- Back plate of a breaker column; live bars run behind it. 200 a year, indoors.
- Datum: x from the middle, z from the floor.
- Room: side walls 481 apart, z 45 to 1,955.
- Breakers (4 kg, 12 N m at the handle), two M5 screws each. Large, z 165 and 725: x −20 at +22.5, x 160 at −22.5. Small, z 415 and 1,225: x −47 at +17.5, x 63 at −17.5.
- Three phase links per breaker pass through, 45 apart in height (large, 30 x 8, 550 A) or 35 (small, 20 x 5, 220 A). The top one is at x −203, the others at −103. The lowest has a 100 mm jog to the right and enters from the front.
- Link covers clip in with 12 x 2 tabs: x −160 and −51, ±80 (large); x −160 and −77, ±65 (small).
- Fuse switch: screws 5.5 at (−95, 1,593.5) and (−45, 1,566.5); cables at x −183, z 1,580 ±27.
- Five shelves, each with two tongues 30 x 1.5 at x ±145, undersides z 327.5, 527.5, 927.5, 1,527.5, 1,827.5.

One tall plate carries everything, so the breakers keep their places relative to the bars behind. It is 2 mm galvanised steel, laser cut and bent, 1,890 high, with 17 mm flanges to the rear that stiffen it and meet the side walls.

Nobody can hold a nut behind the plate. The breaker screws therefore go into collars drawn 1.8 mm out of the sheet and tapped M5, which gives 3.8 mm of thread instead of 2.

The links' windows leave about 15 mm of air round the copper. At the lowest phase the window is 138 wide (small breakers: 135), because that link has to pass with its jog.

Steel that closes round a single phase would be heated by its alternating field. A 3 mm slit therefore joins the top phase's window to the others, and all three phases share one opening.

The shelves' tongues drop into slots 30.4 x 2, which set their height before welding.

CAD program (CadQuery, mm):

```python
"""Feeder plate."""

import cadquery as cq

CELL_BAY = 575
THICK, THIN = 2, 1.5  # sheet; the inside radius of a bend is one thickness
PILOT = 4.3
COLLAR_THREAD, COLLAR = 5, 1.8  # M5 in an extruded collar of this height
STRUT_REACH = 45.5
FEEDER_SEAMS = (325, 525, 925, 1525, 1825)
FEEDER_X = {630: 70, 250: 8}
FEEDERS = ((630, 165), (250, 415), (630, 725), (250, 1225))
BAR = 10
RISER_X = (-195, -95, 5)
CELL = CELL_BAY - 2 * STRUT_REACH  # width over the two side walls
CELL_IN = CELL / 2 - THIN  # to a wall's inner face
CELL_Z = (55, 1945)
BACK_FLANGE = 17
SHELF_TOP = 4
TONGUE_X = (-145, 145)
TONGUE = 30
LINK_PASS_X = RISER_X[1] - BAR / 2
FEEDER_LINK = {630: (30, 8), 250: (20, 5)}
PAD_RECESS = 0.12
FUSE_SWITCH_AT = (-70, 1580)
FUSE_PITCH = 27
FUSE_SCREWS = [(-13.5, -25), (13.5, 25)]
COVER_X, COVER_TAB = -230, 12  # the left end of a feeder's clear cover; the width of its tabs
TAB_SLOT = (COVER_TAB + 0.2, THICK + 0.4)
BREAKERS = {250: (161, 35, 110), 630: (255, 45, 180)}  # high, pitch, holes
TAP_WINDOW = (110, 30)  # for the cables from the bars
LUG_RISE = 6.6
FUSE_PASS_X = RISER_X[0] + BAR / 2 + LUG_RISE


def both(size, middle=0):
    return middle - size / 2, middle + size / 2


def grid(us, vs):
    return [(u, v) for u in us for v in vs]


def window(size, spots, r=0):
    """Cutter through the plate, with corners of radius r."""
    cutter = cq.Workplane("XZ").pushPoints(spots).rect(*size).extrude(-THICK)
    return cutter.edges("|Y").fillet(r) if r else cutter


def cell_back():
    """Its front face is y = 0. The shelves' tongues lie in its slots."""
    height = CELL_Z[1] - CELL_Z[0]
    outside = (
        cq.Workplane("XY", origin=(0, 0, CELL_Z[0]))
        .box(2 * CELL_IN, BACK_FLANGE, height, centered=(True, False, False))
        .edges("|Z and <Y")
        .fillet(2 * THICK)
    )
    inside = (
        cq.Workplane("XY", origin=(0, THICK, CELL_Z[0]))
        .box(2 * (CELL_IN - THICK), BACK_FLANGE, height, centered=(True, False, False))
        .edges("|Z and <Y")
        .fillet(THICK)
    )
    slots = grid(TONGUE_X, [z + SHELF_TOP - THIN + 1 for z in FEEDER_SEAMS])
    return outside.cut(inside).cut(window((TONGUE + 0.4, 2), slots))


def breaker_screws(amps, x, z):
    """Two, on a diagonal."""
    _, pitch, holes = BREAKERS[amps]
    return [(x - holes / 2, z + pitch / 2), (x + holes / 2, z - pitch / 2)]


def cover_end(amps):
    """A feeder's clear cover reaches just over the breaker's line terminals."""
    return round(FEEDER_X[amps] - (0.5 - PAD_RECESS) * BREAKERS[amps][0] + 1)


def cover_tabs(amps, z):
    return grid((COVER_X + 70, cover_end(amps) - 25), both(2 * BREAKERS[amps][1] + FEEDER_LINK[amps][0] + 40, z))


def fuse_screws():
    """The fuse switch lies on its side."""
    return [(FUSE_SWITCH_AT[0] + v, FUSE_SWITCH_AT[1] - u) for u, v in FUSE_SCREWS]


part = cell_back()

# Extruded and tapped behind a plate whose face is y = 0.
screws = [spot for amps, z in FEEDERS for spot in breaker_screws(amps, FEEDER_X[amps], z)]
part = part.union(
    cq.Workplane("XZ", origin=(0, THICK, 0)).pushPoints(screws).circle((COLLAR_THREAD + THICK) / 2).extrude(-COLLAR)
)
part = part.cut(cq.Workplane("XZ").pushPoints(screws).circle(COLLAR_THREAD / 2).extrude(-(THICK + COLLAR)))

for amps, z in FEEDERS:
    pitch = BREAKERS[amps][1]
    wide, t = FEEDER_LINK[amps]
    part = (
        part.cut(window((t + 30, wide + 30), [(RISER_X[0] - BAR / 2 - t / 2, z + pitch)], r=6))
        .cut(window((t + 30, wide + 30 + pitch), [(LINK_PASS_X - t / 2, z - pitch / 2)], r=6))
        .cut(window((RISER_X[2] - RISER_X[1] + 30, wide + 30), [(sum(RISER_X[1:]) / 2 - BAR / 2, z - pitch)], r=6))
    )
    # no closed steel ring round one phase
    left, right = RISER_X[0] - 5, LINK_PASS_X - 5
    part = part.cut(window((right - left, 3), [((left + right) / 2, z + pitch / 2)]))
    part = part.cut(window(TAB_SLOT, cover_tabs(amps, z)))

part = part.cut(cq.Workplane("XZ").pushPoints(fuse_screws()).circle(PILOT / 2).extrude(-THICK))
part = part.cut(window((TAP_WINDOW[1], 2 * FUSE_PITCH + TAP_WINDOW[1]), [(FUSE_PASS_X, FUSE_SWITCH_AT[1])], r=6))

result = part
```
